We need the outer roof and sides of a hot-air hood. Datum: hood centre at deck height, z up.

End plates with inner faces at y = ±254.5 set the outline: 456 wide, 260 high, top corners cut 40 × 40. The shell stands on the deck, held by M5 screws from below at x = ±212, y = 0 and ±200.

The roof carries:
- a 6 kg control box on four M6 screws at x = ±160, y = -218 and -94;
- a 2.5 kg blower on M6 screws at (±46.7, ±46.7), its 12 mm shaft passing at the centre;
- a 9 kg hot duct on M5 standoffs, 7.1 mm shank, at (±70, ±110).

Conduits with 20 mm necks pass at (±160, -156), M6 probes at (108, -10) and (108, 40). An M4 cable clip sits at (-161, 232). Nuts can't be held from inside. Insulation keeps the shell near 60 °C. 300 a year.

The roof's load settles the gauge. Take all 17.5 kg, about 170 N, at the middle of a flat roof 376 mm wide: 2 mm sheet sags 2.6 mm at most, before the welded ends help. Sheet of 1.5 mm would sag 6.3 mm.

Roof, shoulders, sides and feet are one piece of DC01, 509 mm long, laser-cut and folded from the feet up. The shoulder bends have a soft 8 mm inside radius. The feet turn in 24 mm, so the hold-down screws stay inside the outline.

As nobody can hold a nut inside, holes for self-clinching nuts are cut everywhere a screw ends: 8.7 mm for M6, 6.4 mm for M5 in the feet and 5.4 mm for the clip. The standoffs press into 7.1 mm holes. The shaft has an 18 mm hole, 3 mm clear all round, and the conduits 20.6 mm.

The shell is welded to its ends and powder coated.

The model, in CadQuery:

```python
"""Hood shell. Of 2 mm sheet, as its roof carries blower, control box and hot duct"""

from math import sqrt
import cadquery as cq

PANEL = 1.5
FRAME = 2
SOFT_R = 8
CLINCH = {4: (5.4, 7.9, 2), 5: (6.4, 8.7, 2), 6: (8.7, 11, 4)}  # self-clinching nuts: hole, body, height
WIDTH = 456
SIDE_X = WIDTH / 2
HOOD_L, HOOD_H, SHOULDER = 512, 260, 40
HOOD_IN = HOOD_L / 2 - PANEL
HOOD_FLANGE = 24
HOOD_SCREWS = [(x, y) for x in (-212, 212) for y in (-200, 0, 200)]
LINER_SCREWS, STANDOFF_D = [(x, y) for x in (-70, 70) for y in (-110, 110)], 7.1  # the liner hangs from the roof, and touches no other painted steel
FAN_SHAFT = 12
BLOWER_PCD = 132
BLOWER_FEET = [(x * BLOWER_PCD / sqrt(8), y * BLOWER_PCD / sqrt(8)) for x in (-1, 1) for y in (-1, 1)]
PROBES = [(108, -10), (108, 40)]
CLIP_SCREW = (-161, 232)
BOX_Y = -156
POST_X = 160
POST_Y = 62
POSTS = [(x, y) for x in (-POST_X, POST_X) for y in (-POST_Y, POST_Y)]
CONDUITS = [(-POST_X, 0), (POST_X, 0)]
CONDUIT_NECK = 20


def both_sides(half):
    """A symmetric run of points from its left half."""
    return [*half, *[(-x, y) for x, y in reversed(half)]]


HOOD_OUTLINE = [(-SIDE_X, 0), (-SIDE_X, HOOD_H - SHOULDER), (SHOULDER - SIDE_X, HOOD_H)]
ROOF_POSTS = [(x, BOX_Y + y) for x, y in POSTS]
ROOF_CONDUITS = [(x, BOX_Y + y) for x, y in CONDUITS]

# Folded sheet, open at both ends and between the bottom flanges
shell = (
    cq.Workplane("XZ")
    .polyline(both_sides(HOOD_OUTLINE))
    .close()
    .extrude(HOOD_IN, both=True)
    .edges("|Y and (not <Z)")
    .fillet(SOFT_R + FRAME)
    .edges("|Y and <Z")
    .fillet(2 * FRAME)
    .faces("|Y")
    .shell(-FRAME)
)
opening = cq.Workplane("XY").box(
    2 * (SIDE_X - HOOD_FLANGE), HOOD_L, FRAME, centered=(True, True, False)
)
shell = shell.cut(opening)

# Roof holes
shell = (
    shell.copyWorkplane(cq.Workplane("XY", origin=(0, 0, HOOD_H)))
    .pushPoints([(0, 0)])
    .hole(FAN_SHAFT + 6, FRAME)
    .pushPoints(ROOF_CONDUITS)
    .hole(CONDUIT_NECK + 0.6, FRAME)
    .pushPoints(LINER_SCREWS)
    .hole(STANDOFF_D, FRAME)
    .pushPoints([*PROBES, *ROOF_POSTS, *BLOWER_FEET])
    .hole(CLINCH[6][0], FRAME)
    .pushPoints([CLIP_SCREW])
    .hole(CLINCH[4][0], FRAME)
)

# Flange holes
shell = (
    shell.copyWorkplane(cq.Workplane("XY", origin=(0, 0, FRAME)))
    .pushPoints(HOOD_SCREWS)
    .hole(CLINCH[5][0], FRAME)
)

result = shell
```
